A robot's painted body is 1.2 mm steel sheet, open at the top, where a load deck lies inside it. The sheet's bare upper edge is sharp and shows. It needs an edging that people can brush against and that frames the deck.

Datum: the sheet's upper edge, the centre line, and the body's rear face.
- Outer faces of the sides: 240 mm from the centre line.
- Front: bowed outward at a radius of 1,501 mm, its crown 706 mm ahead of the rear face; outer corner radius 36 mm.
- The rear corners begin to round 11 mm ahead of the rear face. The rear itself has a panel and needs no edging.
- The deck's edge stands 7 mm inside the outer face. Its top is 4 mm above datum. Totes are slid on to it and must not catch.
- Quantity: 300 a year.

What is wanted is a narrow strip lying on the sheet's edge, running up one side, round the front and back down the other. Cut from plate it would waste the whole middle of the sheet. Flat bar bent on edge wastes nothing, and S235 welds to the body and takes the same paint.

The section is 6 mm wide and 3 mm high. Six millimetres covers the 1.2 mm edge and leaves a gap of 1 mm to the deck. At 3 mm high it stays 1 mm below the deck's surface, so a sliding tote touches the deck and not the paint.

Its outer face is flush with the body: 240 mm from the centre line, with the same bow and corners. The inner corner radius is 30 mm, five times the bar's width, which it takes on edge without buckling. The ends stop 12 mm ahead of the rear face, just before the body's corners begin to round.

Left square, the strip's edges would be as sharp as the sheet's own, and not fit to brush against. The outer upper edge and the upper and upright edges of both ends are therefore rounded to 1 mm before painting. Round each rear corner, between the strip and the rear panel, some 20 mm of the sheet's edge stays bare. That edge is part of the body, whose designer is asked to have both its sides filed to a radius of 0.5 mm before painting.

The model, in FreeCAD:

```python
"""Deck rim. z = 0 is the sheet's upper edge and x = 0 the centre line; the front is -y, and the body's rear face lies at y = 332."""

import FreeCAD as App
import Part
from FreeCAD import Vector
from math import cos, radians, sin, tan

SKIN = 1.2
HALF_WIDTH = 240
RIM, RIM_END_Y = (6, 3), 320  # the white edge round the deck
RIM_EDGE_R = 1  # where people brush against it
NOSE = dict(y=-374, corner=35)
BOW_R, BOW_ANGLE = 1500, 7


def rounded(corners, radii):
    """The edges of an open line through the corners, with its inner corners rounded."""
    edges = []
    start = corners[0]
    for before, p, after, r in zip(corners, corners[1:], corners[2:], radii):
        a = (before - p).normalize()
        b = (after - p).normalize()
        half = a.getAngle(b) / 2
        first = p + a * (r / tan(half))
        middle = p + (a + b).normalize() * (r / sin(half) - r)
        last = p + b * (r / tan(half))
        edges.append(Part.LineSegment(start, first).toShape())
        edges.append(Part.Arc(first, middle, last).toShape())
        start = last
    edges.append(Part.LineSegment(start, corners[-1]).toShape())
    return edges


RIM_RADII = [r + SKIN - RIM[0] for r in (NOSE["corner"], BOW_R, NOSE["corner"])]


def rim_corners(inset):
    """The corners of the bowed front's outline."""
    apex = NOSE["y"] + BOW_R + SKIN - (BOW_R + SKIN - inset) / cos(radians(BOW_ANGLE))
    x = HALF_WIDTH - inset
    y = apex + x * tan(radians(BOW_ANGLE))
    return [Vector(-x, RIM_END_Y, 0), Vector(-x, y, 0), Vector(0, apex, 0), Vector(x, y, 0), Vector(x, RIM_END_Y, 0)]


outside = rim_corners(0)
inside = rim_corners(RIM[0])[::-1]
section = Part.Face(Part.Wire(
    rounded(outside, [r + RIM[0] for r in RIM_RADII])
    + [Part.LineSegment(outside[-1], inside[0]).toShape()]
    + rounded(inside, RIM_RADII)
    + [Part.LineSegment(inside[-1], outside[0]).toShape()]
))
rim = section.extrude(Vector(0, 0, RIM[1]))

top = [e for e in rim.Edges if e.CenterOfMass.z > RIM[1] - 0.01]
outer = max(top, key=lambda e: e.CenterOfMass.x)  # the fillet runs on from this side round the front to the other
ends = [e for e in rim.Edges if e.CenterOfMass.y > RIM_END_Y - 0.01 and e.CenterOfMass.z > 1]  # all but the lower edges, which lie on the sheet
rim = rim.makeFillet(RIM_EDGE_R, [outer, *ends])

result = rim
Part.show(result)
```
